We need the moving clamp of a 63 A screw terminal, 800,000 a year. An M5 x 0.8 screw bears on the front of a fixed copper strip and draws the clamp forward, so that it squeezes a 25 mm² wire against the strip's back.

From the strip's back: the strip is 2.5 mm thick and 6.4 wide; the chamber's floor is 11 mm behind; the screw head's underside is 14.5 mm in front when the screw bears. The chamber is 10.3 mm wide at its narrowest. Along the wire, guides leave 5.1 mm each side of the screw's axis, but the middle 7.2 mm is open toward the wire's entry.

The wire needs an opening at least 6.5 mm square, and must not slip in behind the clamp when this is half closed. Tightening to 3.5 Nm may pull with 5.3 kN. Indoors, dry.

At 800,000 a year and 5.3 kN, a frame folded from 1.5 mm steel strip is quick to make and strong for its room. The strip is S420MC, since DC01 folds well but is too soft for this pull, as the sum below shows; zinc plating keeps off rust.

The frame is 10 wide, so 7 mm is left inside for the wire and the 6.4 mm strip. The window is 10 deep: 7 mm of opening, 2.5 of strip and 0.5 to spare. The roof's ends overlap, and the thread runs through both layers. That gives 3 mm of M5 thread, where one layer would give fewer than two turns.

An apron, 5.5 wide, bends back from the floor and reaches 3.9 mm behind the clamping face. It blocks a wire that would pass behind a half-closed clamp.

The side walls are weakest beside the apron: 5,300 / (2 × 7 × 1.5) = 252 MPa. DC01 can be counted on for only 140 MPa, so walls of it might stretch for good at 140 × 21 = 2.9 kN, little more than half the pull. S420MC yields at 420 MPa or more, so the walls hold 8.8 kN, and it still folds to the inside radius of 0.75 mm. Floor and roof also bend, which may take up all of that margin: the floor spans 7 mm and is only 1.5 thick. So the frame in S420MC has to be tested at 5.3 kN.

CAD program (CadQuery, mm):

```python
"""Power cage, folded from S420MC strip; DC01 is too soft for the screw's pull.

x runs forward along the screw's axis, from the clamping face of the cage's floor and not from the strip's back;
z runs along the wire, toward its entry.
"""

import cadquery as cq

PLAY = 0.2
CAGE = dict(width=10, wall=1.5, length=9.6, window=10, apron=3.9, thread=5)
APRON_PROUD = 0.4


def bend(sketch, points, radius):
    """Draw on from the first point to the last, with the corners between them rounded."""
    points = [cq.Vector(*point) for point in points]
    for before, corner, after in zip(points, points[1:], points[2:]):
        start = corner + (before - corner).normalized() * radius
        end = corner + (after - corner).normalized() * radius
        sketch = sketch.lineTo(start.x, start.y).tangentArcPoint((end.x, end.y), relative=False)
    return sketch.lineTo(points[-1].x, points[-1].y)


def strip(plane, outside, inside, wall):
    """The outline of a bent strip: out along its outside, back along its inside."""
    sketch = bend(cq.Workplane(plane).moveTo(*outside[0]), outside, 1.5 * wall)
    return bend(sketch.lineTo(*inside[0]), inside, wall / 2).close()


def cage_sides(width, wall, window):
    """Both sides of a cage's strip, from the roof's inner layer round the floor to the outer layer and back."""
    side, half, outer = width / 2, width / 2 - wall, window + wall + PLAY
    end = 0.75 * wall - (width - wall) / 2
    outside = [
        (window + wall, end),
        (window + wall, side),
        (-wall, side),
        (-wall, -side),
        (outer + wall, -side),
        (outer + wall, side),
    ]
    inside = [(outer, side), (outer, -half), (0, -half), (0, half), (window, half), (window, end)]
    return outside, inside


def make_cage(width, wall, length, window, apron, thread):
    """A folded frame: the screw through both its ends draws the floor, and the wire on it, against the strip."""
    front = (length - wall) / 2 + APRON_PROUD
    outside, inside = cage_sides(width, wall, window)
    cage = strip("XY", outside, inside, wall).extrude(length / 2, both=True)

    # An apron, bent from the floor, shuts the mouth behind it as the cage rises
    mouth = (
        cq.Workplane("XY", origin=(-wall, -width / 2, front - 1.5 * wall))
        .box(1.5 * wall, width, length - front + 1.5 * wall, centered=False)
    )
    top, bottom = front + wall / 2, front - wall / 2
    flap = strip(
        "XZ",
        [(0, 0), (0, top), (-apron, top)],
        [(-apron, bottom), (-wall, bottom), (-wall, 0)],
        wall,
    ).extrude(width / 2 - 1.5 * wall, both=True)

    screw = cq.Workplane("YZ", origin=(window, 0, 0)).circle(thread / 2).extrude(3 * wall)
    return cage.cut(mouth).union(flap).cut(screw)


result = make_cage(**CAGE)
```
